Please design the piece that holds a motor and a rotor shaft at their gear centres inside a toy quadcopter's arm. Origin: rotor axis at the shells' seam, x outward, z up.

- Rotor bearings: two, 3 × 6 × 2 mm, outer faces at z = -6.4 and 11.
- Motor: 7 × 20 mm can at x = -11.25, front face at z = -5.6, shaft down. Its 4.05 mm pinion is already fitted.
- Gear wheel: 19.6 mm across, top at z = -7.2.
- Lower shell: ledges at z = -1.5 from radius 10.8, at 33°, 100°, 260° and 327°, with locating ribs at radius 12.2. A boss for a 1.7 mm screw stands at x = -20.75, top at z = -1.5.
- Upper shell: 3.6 mm bosses press down at z = 0, radius 10.5, at 0° and ±66°. Its roof, 7.6 mm up, has an 8.3 mm hole on the rotor axis. Over the motor it rises into a hood, 9.4 mm across inside, with a pin that ends 0.2 mm above the motor and keeps it in its socket.
- Two 0.8 mm motor leads arrive along the arm and must stay put during closing.

Loads: 0.42 N thrust upward, 0.7 N at the teeth. Quantity: 800,000 yearly.

One PA6 moulding holds both axes, so the 11.25 mm centres depend on one mould and not on the shells. A web between tower and motor socket stiffens that distance.

The tower's bearing seats are 5.95 mm for a 0.05 mm press. Each has a shoulder, and the lower one faces down to take the upward thrust. The bearings' centres are 15.4 mm apart.

Twelve crush ribs grip the can on a 6.91 mm circle, so the socket need not be moulded to a close bore. Its floor has a 4.8 mm hole that passes the pinion with the motor.

A ring of 12.1 mm radius, 1.5 mm thick, fills the height between ledges and bosses and is clamped there. Five 1 mm spokes join it to the tower. The tail takes the screw, and a slotted fork on it grips the leads.

The model, in FreeCAD:

```python
"""Carrier."""

import math
import FreeCAD as App
import Part
from FreeCAD import Vector

ROTOR_U = 115.25
SCREW_CLEAR = 1.9
LEAD_SLOT = 1.5
MODULE = 0.3
PINION_TEETH = 11
GEAR_TEETH = 64
CENTRES = MODULE * (PINION_TEETH + GEAR_TEETH) / 2
MOTOR_D = 7
MOTOR_Z = -5.6
BEARING_D = 6
BEARING_W = 2
TOWER_D, TOWER_BORE, TOWER_FOOT, TOWER_TOP = 7.5, 5.2, -6.4, 11
MOTOR_SOCKET_D, MOTOR_SOCKET_TOP, CRUSH_RIBS, CRUSH_R, CRUSH_L, CRUSH = 8.9, 3, 12, 0.35, 7, 0.09
RING_R, RING_W, RING_T, SPOKE_ANGLES = 12.1, 1.3, 1.5, (0, 66, 132, 228, 294)
TAIL_U, TAIL_W, FORK_U, FORK_Z = 94.5, 4.4, 97.3, 3
PRESS = 0.05
Z = Vector(0, 0, 1)


def tan(degrees):
    return math.tan(math.radians(degrees))


def turned(x, points):
    """A solid of revolution about the vertical axis at x, from (radius, z) points."""
    profile = [Vector(x + r, 0, z) for r, z in points]
    return Part.Face(Part.makePolygon(profile + profile[:1])).revolve(Vector(x, 0, 0), Z, 360)


def rib(x, length, width, tip, root, draft=0.7):
    """An oblong rib or pocket along z: length by width at its tip, larger toward its root."""
    height = abs(root - tip)
    grow = height * tan(draft)
    a, b = length / 2, width / 2
    wedge = Part.makeWedge(-a - grow, 0, -b - grow, -b, -a, a + grow, height, b + grow, b, a)
    wedge.rotate(Vector(0, 0, 0), Vector(1, 0, 0), 90 if tip > root else -90)
    wedge.translate(Vector(x, 0, root))
    return wedge


def lead_slot(x, floor, top):
    """A slot along x that grips a pair of leads, with a flared mouth."""
    return [rib(x, 3, LEAD_SLOT, floor, top, 0.5), rib(x, 3, LEAD_SLOT, top - 0.6, top + 0.1, 25)]


def make_carrier():
    """Bearing tower, motor socket, spoked ring over the gear, and a tail for its screw. Origin on the rotor axis."""
    middle, tail = -RING_T / 2, TAIL_U - ROTOR_U
    under = Vector(0, 0, -RING_T)
    ring = Part.makeCylinder(RING_R, RING_T, under).cut(Part.makeCylinder(RING_R - RING_W, RING_T, under))
    spoke = Part.makeBox(RING_R - 1, 1, RING_T, Vector(0.5, -0.5, -RING_T))
    parts = [spoke.rotated(Vector(0, 0, 0), Z, a) for a in SPOKE_ANGLES]
    parts.append(Part.makeBox(CENTRES, 2.4, RING_T, Vector(-CENTRES, -1.2, -RING_T)))
    half = TAIL_W / 2
    end = Part.Arc(Vector(tail, half, 0), Vector(tail - half, 0, 0), Vector(tail, -half, 0)).toShape()
    sides = Part.makePolygon([Vector(tail, -half, 0), Vector(-CENTRES, -half, 0), Vector(-CENTRES, half, 0), Vector(tail, half, 0)])
    parts.append(Part.Face(Part.Wire([end] + sides.Edges)).extrude(under))
    for x, d, foot, top in ((0, TOWER_D, TOWER_FOOT, TOWER_TOP), (-CENTRES, MOTOR_SOCKET_D, TOWER_FOOT, MOTOR_SOCKET_TOP)):
        waist = d / 2 + 0.16
        parts.append(turned(x, [(0, foot), (d / 2, foot), (waist, middle), (d / 2, top), (0, top)]))
    # Web that keeps the gear centres
    parts.append(rib(-CENTRES / 2, 5, 0.9, MOTOR_SOCKET_TOP - 0.5, middle, 1))
    parts.append(rib(-CENTRES / 2, 5, 0.9, TOWER_FOOT + 0.5, middle, 1))
    body = ring.multiFuse(parts).removeSplitter()

    # Seats for two MR63 bearings, each with a lead-in and a shoulder for the outer ring
    seat = (BEARING_D - PRESS) / 2
    body = body.cut(turned(0, [
        (0, TOWER_FOOT), (seat + 0.2, TOWER_FOOT), (seat, TOWER_FOOT + 0.3), (seat, TOWER_FOOT + BEARING_W), (TOWER_BORE / 2 + 0.17, TOWER_FOOT + BEARING_W),
        (TOWER_BORE / 2, TOWER_TOP - BEARING_W), (seat, TOWER_TOP - BEARING_W), (seat, TOWER_TOP - 0.3), (seat + 0.2, TOWER_TOP), (0, TOWER_TOP)]))

    # Socket for the 7 mm can, gripped by crush ribs; the pinion passes through its floor
    can = MOTOR_D / 2 + 0.08
    body = body.cut(turned(-CENTRES, [
        (0, TOWER_FOOT), (2.4, TOWER_FOOT), (2.4, MOTOR_Z), (can, MOTOR_Z), (can + 0.1, MOTOR_SOCKET_TOP - 0.4),
        (can + 0.3, MOTOR_SOCKET_TOP), (0, MOTOR_SOCKET_TOP)]))
    x = -CENTRES + (MOTOR_D - CRUSH) / 2 + CRUSH_R
    crush_rib = Part.makeCylinder(CRUSH_R, CRUSH_L, Vector(x, 0, MOTOR_Z)).fuse(
        Part.makeCone(CRUSH_R, CRUSH_R - 0.25, 1, Vector(x, 0, MOTOR_Z + CRUSH_L)))
    crush_ribs = [crush_rib.rotated(Vector(-CENTRES, 0, 0), Z, a) for a in range(15, 360, 360 // CRUSH_RIBS)]
    body = body.multiFuse(crush_ribs).removeSplitter()

    body = body.cut(Part.makeCylinder(SCREW_CLEAR / 2, RING_T, Vector(tail, 0, -RING_T)))

    # Fork that holds the motor's leads against the can while the hood comes down
    x = FORK_U - ROTOR_U
    fork = rib(x, 0.9, TAIL_W - 0.4, FORK_Z + 2.4, 0, 1)
    for slot in lead_slot(x, FORK_Z, FORK_Z + 2.4):
        fork = fork.cut(slot)
    return body.fuse(fork).removeSplitter()


result = make_carrier()
Part.show(result)
```
